Each side of a lid hangs on one pin, which turns and slides in the base; at 1,500 units a year that makes 3,000.

Measure from the outer face of the lid's hollow ABS lug. Inward, the pin passes a 3 mm wall and enters a second wall at the far side, which begins 19 mm in; both have 6.1 mm holes. Nothing may reach 21.5 mm, where a current-carrying strap can lie. Outward, it runs in an upright slot, 8.2 mm wide at its round foot and wider above, in a cheek from 0.6 to about 3 mm out. A wall from about 4 to 8 mm out has a window whose top edge stops the lid's rise. The lug can shift 0.6 mm sideways.

The pin is pushed in from outside the lug and must stay there, yet come out for service; the lug's inside can be reached by hand tools. When someone bumps the open lid, about 150 N comes on each pin. Buffer may splash it.

Two diameters do two jobs. The head, 8 mm across and 10 mm long, runs in the 8.2 mm slot and still reaches through the window's wall when the lug shifts 0.6 mm. The 6 mm shank fits the lug's 6.1 mm holes. At 21 mm it bears in both walls, so the pin can't tilt, and it ends short of the strap.

A groove 5 mm in diameter and 0.8 mm wide begins 3.4 mm from the head. It takes a stock clip just inside the 3 mm wall, which traps that wall between clip and head and comes off with pliers.

The groove is the weak section. Even with 150 N as far out as the window's wall, 6 mm from the lug, the bending moment at the groove is about 1,000 N·mm. Over 12.3 mm³ that makes some 80 MPa, little for stainless 316, which also stands the buffer. The pin is turned, grooved and parted from bar in one set-up, with a 0.5 mm chamfer to lead it in.

CAD program (OpenSCAD, mm):

```openscad
// Pivot pin. The head stands on z = 0 and runs in the slot; the shank passes through the lug's outer wall and ends inside its far one

$fn = 96;

PIN_D = 8;
PIN_L = 10;
SHANK_D = 6;
SHANK_L = 21;
PIN_CHAMFER = 0.5;
CLIP_AT = 3.4;
CLIP_GROOVE = 5;
CLIP_GROOVE_W = 0.8;
eps = 0.01;

module tube(d, bore, length) {
    difference() {
        cylinder(d = d, h = length);
        translate([0, 0, -eps])
            cylinder(d = bore, h = length + 2 * eps);
    }
}

module shank() {
    translate([0, 0, -SHANK_L])
        cylinder(d1 = SHANK_D - 2 * PIN_CHAMFER, d2 = SHANK_D, h = PIN_CHAMFER);
    translate([0, 0, -SHANK_L + PIN_CHAMFER])
        cylinder(d = SHANK_D, h = SHANK_L - PIN_CHAMFER + eps);
}

difference() {
    union() {
        cylinder(d = PIN_D, h = PIN_L);
        shank();
    }
    translate([0, 0, -CLIP_AT - CLIP_GROOVE_W])
        tube(PIN_D, CLIP_GROOVE, CLIP_GROOVE_W);
}
```
